At the front and back of a delivery robot's base, a soft strip must cushion contact at up to 0.2 m/s and press a ribbon switch, wherever it is touched. Heights are from the floor, widths from the robot's centreline. The skirt behind it leans in by 3 degrees as it rises and bows back 1.5 mm towards the strip's ends. The switch lies on the skirt from 37 to 46 mm high, is 5 mm thick, and shuts when pressed in by 0.8 mm. Two flanged bushes, 6 mm across with 9 mm flanges, stand at 93 mm to each side, 53 mm high; the inner faces of their flanges are 2.3 mm off the skirt. Corner strips begin at 118.5 mm to each side. The strip may fill 30 to 80 mm of height and stand out 12 mm. 200 a year.

A solid strip would spread a touch and might not reach the switch, so I make this one hollow. Its face, 3 to 4 mm thick, hangs from a 3 mm lip along the top and from a rib at each bush, and is open below. It stands 0.4 mm off the switch, so 1.2 mm of travel shuts it. The ribs are 12.4 mm wide and end just above the switch.

The lower edge stands out 2 mm further than the upper one. A wall therefore meets the strip near the switch's lower edge, where the face swings most easily.

At the bushes the rubber is 2.45 mm thick under flanges that leave 2.3, so it is squeezed by 0.15 mm: tight, while the bush takes the screw's force. The strip is 235 mm long, which leaves 1 mm to each corner strip, and 39 mm high. It is pressed in a mould, and the 6.4 mm holes are drilled in a jig.

CAD program (CadQuery, mm):

```python
"""Middle bumper."""

import math
import cadquery as cq

BASE_Y = -68
BASE_ROWS = ((14, 289, 330, BASE_Y, 4.4, 0), (76, 286, 327, BASE_Y, 4.4, 0), (130, 282, 322, BASE_Y, 4.3, 0.01), (195, 274, 312, -70, 4.1, 0.03), (252, 261, 294, -74, 3.8, 0.055),
             (288, 247, 272, -78, 3.6, 0.065), (311, 228, 246, -80, 3.4, 0.07), (321, 203, 203, -68, 3.2, 0.07), (324, 190, 150, -30, 2.9, 0.06), (329, 180, 118, -6, 2.7, 0.03),
             (340, 174, 105, 0, 2.6, 0), (358, 171, 101, 0, 2.6, 0))
BUMPER_LOW, BUMPER_HIGH, BUMPER_A, BUMPER_B, BUMPER_N, BUMPER_SEAM = 34, 73, 298, 338, 4.4, 118
BUMPER_LEAN = 2  # its lower lip stands out by this, and meets a wall first
BUMPER_LIP, BUMPER_RIB = 3, 12.4  # it is hollow: its face hangs from the top lip and from a rib at each screw, and swings in onto the ribbon switch
BUMPER_SCREW_Z, BUMPER_SCREW_X, BUMPER_SCREW_Y, BUMPER_SEAT, BUMPER_SPOT = 53, (93, 144), 58, 2.5, 9.4  # the screws' heads lie 4.8 behind the lower lip
BUMPER_HOLE = 6.4
RIBBON_LOW = 37
RIBBON_H = 9
RIBBON_T = 5
RIBBON_GAP = 0.4
SKIRT_DRAFT = 3


def evened(rows, step):
    """Rows at even steps, on curves that pass through the given ones and never overshoot them."""
    steps = [math.hypot(b[0] - a[0], max(abs(b[1] - a[1]), abs(b[2] - a[2]))) for a, b in zip(rows, rows[1:])]
    rates = [[(v - u) / h for u, v in zip(a, b)] for a, b, h in zip(rows, rows[1:], steps)]
    slopes = [rates[0], *([2 * p * q / (p + q) if p * q > 0 else 0 for p, q in zip(a, b)] for a, b in zip(rates, rates[1:])), rates[-1]]
    out, count = [], round(sum(steps) / step)
    for i in range(count + 1):
        s, k = i * sum(steps) / count, 0
        while k < len(steps) - 1 and s > steps[k]:
            s, k = s - steps[k], k + 1
        t, h = s / steps[k], steps[k]
        out.append([(1 + 2 * t) * (1 - t) ** 2 * a + t * (1 - t) ** 2 * h * p + t * t * (3 - 2 * t) * b + t * t * (t - 1) * h * q for a, b, p, q in zip(rows[k], rows[k + 1], slopes[k], slopes[k + 1])])
    return out


def front_line(row, count=20):
    """Points along the front half of a row's outline, from +x to -x."""
    z, a, b, y, n, rise = row
    turns = [k * math.pi / 400 for k in range(401)]
    depths = [math.sin(t) ** (2 / n) if 0 < k < 400 else 0 for k, t in enumerate(turns)]
    fine = [(a * math.copysign(abs(math.cos(t)) ** (2 / n), math.cos(t)), d) for t, d in zip(turns, depths)]
    run = [0]
    for p, q in zip(fine, fine[1:]):
        run.append(run[-1] + math.hypot((q[0] - p[0]) / a, q[1] - p[1]))
    between, i = [], 0
    for k in range(1, count):
        s = run[-1] * k / count
        while run[i + 1] <= s:
            i += 1
        between.append([u + (v - u) * (s - run[i]) / (run[i + 1] - run[i]) for u, v in zip(fine[i], fine[i + 1])])
    return [cq.Vector(x, y - b * d, z + rise * b * d) for x, d in (fine[0], *between, fine[-1])]


def skin(rows, inset=0):
    """The smooth solid through the rows, or the one that lies inset inside it."""
    rows = evened(rows, 18)
    fronts = [front_line(row) for row in rows]
    backs = [[cq.Vector(-p.x, 2 * row[3] - p.y, 2 * row[0] - p.z) for p in line] for row, line in zip(rows, fronts)]
    last, wires = len(rows) - 1, []
    for k, row in enumerate(rows):
        edges = []
        for turn, lines in ((1, fronts), (-1, backs)):
            line, points = lines[k], []
            ends = [cq.Vector(0, -1, row[5]).normalized() * turn, cq.Vector(0, 1, -row[5]).normalized() * turn]
            for i, along in enumerate([ends[0], *(q - p for p, q in zip(line, line[2:])), ends[1]]):
                inward = along.cross(lines[min(k + 1, last)][i] - lines[max(k - 1, 0)][i]).normalized()
                if k in (0, last):
                    inward = cq.Vector(inward.x, inward.y, 0) * (1 / (1 - inward.z**2))
                points.append(line[i] + inward * inset)
            step = (points[1] - points[0]).Length
            edges.append(cq.Edge.makeSpline(points, tangents=[way * step for way in ends], parameters=list(range(len(points))), scale=False))
        wires.append(cq.Wire.assembleEdges(edges))
    return cq.Solid.makeLoft(wires)


def oval(a, b, y, n, z):
    """A full oval of half width a and half depth b about y, lying at z."""
    front = front_line((z, a, b, y, n, 0))
    step = (front[1] - front[0]).Length
    halves = ((front, step), ([cq.Vector(-p.x, 2 * y - p.y, z) for p in front], -step))
    return cq.Wire.assembleEdges([
        cq.Edge.makeSpline(line, tangents=[cq.Vector(0, -way, 0), cq.Vector(0, way, 0)], parameters=list(range(len(line))), scale=False)
        for line, way in halves
    ])


def base_row(z):
    """The base's row at a height of its skirt."""
    rows = evened(BASE_ROWS, 2)
    a, b = next((p, q) for p, q in zip(rows, rows[1:]) if q[0] >= z)
    return [u + (v - u) * (z - a[0]) / (b[0] - a[0]) for u, v in zip(a, b)]


def bumper_stations():
    """Where each bumper screw passes the skirt: z points outward, square to it."""
    _, a, b, _, n, _ = base_row(BUMPER_SCREW_Z)
    quarter = [*((x, b * (1 - (x / a) ** n) ** (1 / n)) for x in BUMPER_SCREW_X), (a * (1 - (BUMPER_SCREW_Y / b) ** n) ** (1 / n), BUMPER_SCREW_Y)]
    planes = []
    for s, t in ((1, -1), (-1, -1), (-1, 1), (1, 1)):
        for x, y in quarter:
            out = cq.Vector(s * (x / a) ** (n - 1) / a, t * (y / b) ** (n - 1) / b, 0).normalized() + cq.Vector(0, 0, math.tan(math.radians(SKIRT_DRAFT)))
            planes.append(cq.Plane(cq.Vector(s * x, BASE_Y + t * y, BUMPER_SCREW_Z), cq.Vector(0, 0, 1).cross(out), out))
    return planes


STATIONS = bumper_stations()


def bumper_outside():
    levels = ((BUMPER_LOW, 1.5), (BUMPER_LOW + 2, 0), (BUMPER_HIGH - 2.5, BUMPER_LEAN), (BUMPER_HIGH, BUMPER_LEAN + 2.5))
    return cq.Workplane(obj=cq.Solid.makeLoft([oval(BUMPER_A - slim, BUMPER_B - slim, BASE_Y, BUMPER_N, z) for z, slim in levels], True))


def bumper_hollow():
    """The room behind the bumper's face: upright past the ribbon switch, then leaning in with the face, and open below."""
    a, b = (v + RIBBON_T + RIBBON_GAP for v in base_row(RIBBON_LOW)[1:3])
    knee, top = RIBBON_LOW + RIBBON_H + 1, BUMPER_HIGH - BUMPER_LIP
    lean = BUMPER_LEAN * (top - knee) / (top - BUMPER_LOW)
    levels = ((BUMPER_LOW - 5, 0), (knee, 0), (top, lean))
    room = cq.Workplane(obj=cq.Solid.makeLoft([oval(a - slim, b - slim, BASE_Y, BUMPER_N, z) for z, slim in levels], True))
    r = BUMPER_RIB / 2
    for station in STATIONS:
        rib = (
            cq.Workplane(station)
            .workplane(offset=-5)
            .moveTo(-r, 0)
            .threePointArc((0, -r), (r, 0))
            .lineTo(r, BUMPER_HIGH - BUMPER_SCREW_Z)
            .lineTo(-r, BUMPER_HIGH - BUMPER_SCREW_Z)
            .close()
            .extrude(20)
        )
        room = room.cut(rib)
    return room


limits = cq.Workplane("XY", origin=(0, -500, 0)).box(2 * (BUMPER_SEAM - 0.5), BASE_Y + 500, 100, centered=(True, False, False))

segment = (
    bumper_outside()
    .intersect(limits)
    .cut(cq.Workplane(obj=skin(BASE_ROWS, -0.05)))
    .cut(bumper_hollow())
)
for station in STATIONS:
    segment = segment.copyWorkplane(cq.Workplane(station).workplane(offset=BUMPER_SEAT + 10)).cboreHole(BUMPER_HOLE, BUMPER_SPOT, 10, 20)

result = segment
```
